- Holds two motor leads, 10 and 6 mm thick, where they climb beside a robot's waist motor.
- Datum: midway between two M5 threads, 30 mm apart on a level line, in an upright milled pad.
- The pad ends 9 mm below the datum.
- The motor's flat side begins 7 mm above the datum and lies 2 mm behind the pad's plane. It must not be touched.
- The leads enter plugs on the motor 146 mm above the datum, 1 and 31 mm to one side. The larger plug is 24 mm across.
- The leads come from the middle of the waist. They reach the bracket from the side away from the smaller plug, about 60 mm above the datum.
- The bracket turns with the waist at up to 175 °/s, so the leads tug at it.
- Workshop dust; leads must not chafe.
- Needed: 200 a year.

The leads need a tie point close below their plugs, but the only fixing is at the bottom. The bracket is therefore a small upright cantilever, which a flat strip would make springy.

I bend 3 mm S235 into a channel 74 mm wide and 20 mm deep. Its web lies flat on the pad and passes the motor with 2 mm to spare. The flanges point away from the motor; they stiffen the web and flank the leads where these are tied.

The leads come in over the free edge of one flange, though, and a tight tie pulls them onto it. Bare, that edge would chafe them, so it gets a push-on rubber edging for 3 mm sheet along its full 119 mm, after powder coating and before the leads are tied.

It runs from 8 mm below the datum to 111 mm above, which stops 23 mm short of the larger plug. Two 8 mm holes, 91 mm up and 30 mm apart, take one cable tie round both leads. It passes behind the web, so it is threaded before the bracket is screwed on, and is at most 4.8 mm wide: such a tie is about 1.3 mm thick and leaves 0.7 mm to the motor. A second one would overlap it in the holes, 2.6 mm thick together, and touch the motor.

The blank is laser-cut with its holes and bent twice to a 3 mm inside radius. Tumbling takes off the sharp edges before powder coating.

The part in CadQuery (millimetres):

```python
"""Cable bracket. The origin lies on the waist's axis: the brief's datum is at x 67, y 95, z 289, with z up and +x away from the motor."""

import cadquery as cq

CLEAR = {3: 3.4, 4: 4.5, 5: 5.5, 6: 6.6, 8: 9, 10: 11, 16: 18, 20: 22}
PLATE_T = 3
BRACKET_X, BRACKET_Z, BRACKET_SCREWS = 67, (281, 400), [(80, 289), (110, 289)]
BRACKET_END, BRACKET_Y, BEND_R = 87, (58, 132), 6  # the leads cross the free edge at y 58, which gets a rubber edging

depth = BRACKET_END - BRACKET_X
width = BRACKET_Y[1] - BRACKET_Y[0]
height = BRACKET_Z[1] - BRACKET_Z[0]


def channel(x, y, length, width, r):
    """A block from x, y and the bracket's foot, with its two upright edges at x rounded."""
    return (
        cq.Workplane("XY", origin=(x, y, BRACKET_Z[0]))
        .box(length, width, height, centered=False)
        .edges("|Z and <X")
        .fillet(r)
    )


def holes(places, d, start, end):
    return cq.Workplane("YZ", origin=(start, 0, 0)).pushPoints(places).circle(d / 2).extrude(end - start)


result = (
    channel(BRACKET_X, BRACKET_Y[0], depth, width, BEND_R)
    .cut(channel(BRACKET_X + PLATE_T, BRACKET_Y[0] + PLATE_T, depth - PLATE_T, width - 2 * PLATE_T, BEND_R - PLATE_T))
    .cut(holes(BRACKET_SCREWS, CLEAR[5], 60, 75))
    .cut(holes([(y, BRACKET_Z[1] - 20) for y, _ in BRACKET_SCREWS], 8, 60, 75))
)
```
